A drone's flight electronics ride together on soft mounts, away from rotor vibration at 85 to 140 Hz. Design what they sit on. Datum: the middle of the four mounts; x aft.

- Mounts: M4 studs at x = ±60.5, y = ±32 mm, with nuts on top; 5 N/mm each.
- Modules, held with foam tape (length × width at x, y): autopilot 86 × 42 at −1.5, 32; radio 80 × 44 at −1.5, −33; two regulators 20 × 50 at −81.5, ±30; diode module 18 × 30 at −57.5, 0; airspeed sensor 18 × 22 at 61.5, 0. In that order they weigh 75, 85, 2 × 55, 8 and 6 g. Together 284 g.
- Room: it is lowered in between two rails 119.8 mm apart, and may reach no further aft than x = 80.
- The radio's antenna cable, 2.8 mm thick, goes down through it at x = −17.5, y = 0.
- Power cables lie close by.
- 40 a year.

Everything on it is taped down or held by four nuts, so a flat sheet is enough. Phenolic laminate doesn't conduct, so a chafed cable can't short on it. It is routed and drilled: a laser would char its edges, and char conducts.

The sheet is 168 × 116 × 2 mm with 8 mm corners. It runs from x = −95.5 to +72.5, under all six modules and clear of the limit aft, and passes the rails with 1.9 mm to spare on each side. Four 4.4 mm holes take the studs, and their nuts stand in the gaps between modules.

Three windows save weight. Those under the autopilot and radio leave a rim at least 5 mm wide for the tape. The third lies between them and lets the antenna cable through.

Loaded, the tray weighs about 0.33 kg. On 4 × 5 N/mm it would ring at √(20,000 / 0.33) / 2π ≈ 39 Hz, less than half the slowest rotor speed, if its weight lay over the middle of the mounts. It lies 30 mm ahead, because of the regulators, so the tray bobs at about 33 Hz and rocks at about 60 Hz, too close to 85.

Before it flies, the two aft mounts must be changed for softer ones of 1.7 N/mm each. The four then balance under the load: it bobs at √(13,400 / 0.33) / 2π ≈ 32 Hz and, with an inertia of about 0.00074 kg m² and 37 N m/rad, rocks at about 36 Hz.

CAD program (build123d, mm):

```python
"""Avionics tray. The origin is the middle of the sheet's underside, 11.5 mm ahead of the middle of the mounts."""

from build123d import *

SIDES = (-1, 1)  # left, right
MID_X = 990  # middle of the lift rotors, aft of the drone's nose; the mounts and the sheet are placed from the nose too
CENTRE_HALF = 230
LATTICE_PITCH = 121
AVIONICS_X, AVIONICS = 446, (168, 116, 2)
AVIONICS_FEET = [(MID_X - CENTRE_HALF - k * LATTICE_PITCH, s * 32) for k in (2, 3) for s in SIDES]


def pockets(*boxes, r=4, mode=Mode.ADD):
    """Round-cornered rectangles (x0, x1, y0, y1) in the open sketch."""
    faces = [Face(Wire.make_polygon([(a, c), (b, c), (b, d), (a, d)])) for a, b, c, d in ((*sorted(box[:2]), *sorted(box[2:])) for box in boxes)]
    add([f.fillet_2d(r, f.vertices()) for f in faces], mode=mode)


def discs(*groups, mode=Mode.ADD):
    """Circles in the open sketch; each group is a diameter and its places."""
    add([Face(Wire.make_circle(d / 2, Plane((x, y, 0)))) for d, places in groups for x, y in places], mode=mode)


with BuildPart() as tray:
    with BuildSketch():
        RectangleRounded(*AVIONICS[:2], 8)
        discs((4.4, [(x - AVIONICS_X, y) for x, y in AVIONICS_FEET]), mode=Mode.SUBTRACT)
        pockets((-30, 55, -8, 8), *[(-25, 43, s * 17, s * 47) for s in SIDES], mode=Mode.SUBTRACT)
    extrude(amount=AVIONICS[2])

result = tray.part
```
